- Function: a one-way clutch in a hand-held dispenser. Pushed down, it must grip a smooth rod at any height and carry it up to 5 mm; released, it must slip back up.
- Rod: 3 mm, hardened and ground. Its axis is the datum, with height zero where two fixed legs end.
- The legs square the plate from above at rest. They stand 4.7 to 7 mm to either side of the axis.
- A light 5.7 mm coil spring, seated 7 mm below zero, lifts the plate against them.
- A screw pushes down 10.5 mm behind the axis, starting 1.2 mm above zero. Worst push: 30 N from the thumb less 7 N for the return spring, 23 N.
- The grip must take hold within about 0.3 mm of the screw's travel.
- Room: 4.3 mm in front, 7.2 mm to each side, 15.3 mm behind.
- Dry, clean, 4 to 40 °C. Yearly need: 10,000.

Gripping at any height rules out teeth, so the plate cocks on the rod and jams. It is 2.5 mm thick with a 3.04 mm hole, and the hole's mouths are rounded to 0.5 mm so that they do not dent the rod. The two contacts then lie about 1.5 mm apart in height.

The plate tilts by 0.04/1.5, or 1.5°, which costs 10.5 × 0.027 = 0.3 mm at the screw. It holds if friction exceeds 1.5/(2 × 10.5) = 0.07; clean steel gives that, oil might not. The 23 N push puts 23 × 10.5/1.5 = 160 N on each mouth. That calls for hardened 420 stainless, and the contact still needs a life test.

The outline is blanked: 14 mm wide at the hole, to reach under both legs, with a 6 mm tail ending 2 mm beyond the screw. The hole is drilled, then ground after hardening with a formed wheel that also rounds the mouths.

CAD program (build123d, mm):

```python
"""Gripping plate. Z = 0 is its underside; the legs end on its top, at Z = 2.5. +X points behind the rod."""

from build123d import *

PLATE_T = 2.5
PLATE_HOLE = 3.04
PLATE_EDGE = 0.5
PLATE_CORNER = 1.5
PLATE = [(-4, -7), (3.8, -7), (3.8, -3), (12.5, -3), (12.5, 3), (3.8, 3), (3.8, 7), (-4, 7)]

with BuildPart() as plate:
    with BuildSketch() as plan:
        Polygon(*PLATE, align=None)
        fillet(plan.vertices(), PLATE_CORNER)
    extrude(amount=PLATE_T)
    Hole(PLATE_HOLE / 2)
    fillet(plate.edges(Select.LAST).filter_by(GeomType.CIRCLE), PLATE_EDGE)

result = plate.part
```
